- Drives a treadmill's front roller and carries the magnet for the speed sensor.
- Datum: the roller's left end face, on its axis. The roller is a 45 mm steel tube, knurled there.
- Drive belt: six J-section ribs at 2.34 mm pitch, 14 mm wide, centred 4.5 mm inboard. It comes from a 32 mm pulley at 5,000 rpm; the roller should turn at about 1,800.
- Torque 8 N·m.
- The walking belt's edge is 25 mm inboard. A frame tube is 8 mm outboard.
- The sensor's face is 7 mm outboard, 32 mm from the axis, and wants an 8 x 3 mm magnet passing at 2 to 4 mm.
- The platform ends 52 mm from the axis; pulley and belt must clear it.
- 30,000 a year.

The speed gives the size: 32 x 5,000 / 1,800 is close to 88 mm. With the 3 mm belt on it the radius is 47 mm, 5 short of the platform.

It is moulded in PA6-GF30, with two slides for the six 1.8 mm deep grooves. A moulded bore isn't round enough for a press fit, so it is bored afterwards to 44.9 mm, 0.1 under the roller. That and the knurl carry the 8 N·m.

The hub is 22 mm deep and ends 3 mm before the walking belt. At its outer end a 1.5 mm lip stops against the roller's end face, which places the grooves under the belt without measuring. The rim is 17 mm wide on a 4.4 mm web.

The outer face lies 4 mm outboard of the roller, as far again from the frame tube. The magnet is glued flush in a pocket there and passes the sensor at 3 mm.

CAD program (CadQuery, mm):

```python
"""Pulley. Its origin is on the axis in the middle of the rim; z points inboard, and the roller's left end face is at z = -4.5."""

import cadquery as cq

WALL = 3                                    # mouldings
ROLLER_TUBE = (45, 3, 496)
RIB_PITCH = 2.34
PULLEY_D = 88
PULLEY_W = 17
MAGNET_R = 32

PULLEY_BORE, PULLEY_HUB = ROLLER_TUBE[0] - 0.1, (4 - PULLEY_W / 2, 17.5)

r, half, bore, (floor, mouth) = PULLEY_D / 2, PULLEY_W / 2, PULLEY_BORE / 2, PULLEY_HUB
web = WALL + 1.4 - half
grooves = [
    p
    for k in range(6)
    for z in [(k - 2.5) * RIB_PITCH]
    for p in ((r, z - 0.9), (r - 1.8, z - 0.25), (r - 1.8, z + 0.25), (r, z + 0.9))
]

# half section (radius, z), revolved about z
pulley = (
    cq.Workplane("XZ")
    .polyline([
        (r, -half), *grooves, (r, half),
        (r - 3.9, half), (r - 4.2, web),
        (bore + 3.5, web), (bore + 3.1, mouth),
        (bore, mouth), (bore, floor),
        (bore - 1.5, floor), (bore - 1.5, -half),
    ])
    .close()
    .revolve(360, (0, 0, 0), (0, 1, 0))
)

magnet_pocket = (
    cq.Workplane("XY", origin=(-MAGNET_R, 0, -half))
    .circle(8.1 / 2)
    .extrude(3)
)

result = pulley.cut(magnet_pocket)
```
